This tread gives a factory robot's drive wheel its grip on dry, smooth floors. It sits on a turned aluminium rim, 132 mm in diameter and 46 mm wide, whose axle runs 90 mm above the floor. A sheet-metal arch leaves 7 mm ahead of and behind a wheel of that radius. The wheel carries up to 2.0 kN, is driven with up to 91 N m, runs at 2 m/s and often turns on the spot. We need 3,000 a year.

The axle height sets a diameter of 180 mm, which leaves 24 mm of rubber on the rim. I use the rim's full 46 mm width, to spread the load and to give the bond its area. At 91 N m the pull at the rim is 1.4 kN on 19,000 mm², a shear of only 0.07 MPa, so a plain cylindrical bore is enough and the rim needs no grooves.

The rubber is pressed and cured directly on the finished hub. Both outer edges have a 4 mm round, because turning on the spot scrubs the tread sideways and would tear a sharp edge. The mould parts at the middle of the tread, so each half releases its own round.

The part in CadQuery (millimetres):

```python
"""Tyre."""

import cadquery as cq

AXLE = 90
TYRE_WIDTH = 46
HUB_D = 132


tyre = (
    cq.Workplane("XY")
    .circle(AXLE)
    .extrude(TYRE_WIDTH)
    .edges("%CIRCLE")
    .fillet(4)
    .faces(">Z")
    .workplane(origin=(0, 0, TYRE_WIDTH))
    .hole(HUB_D)
)

result = tyre
```
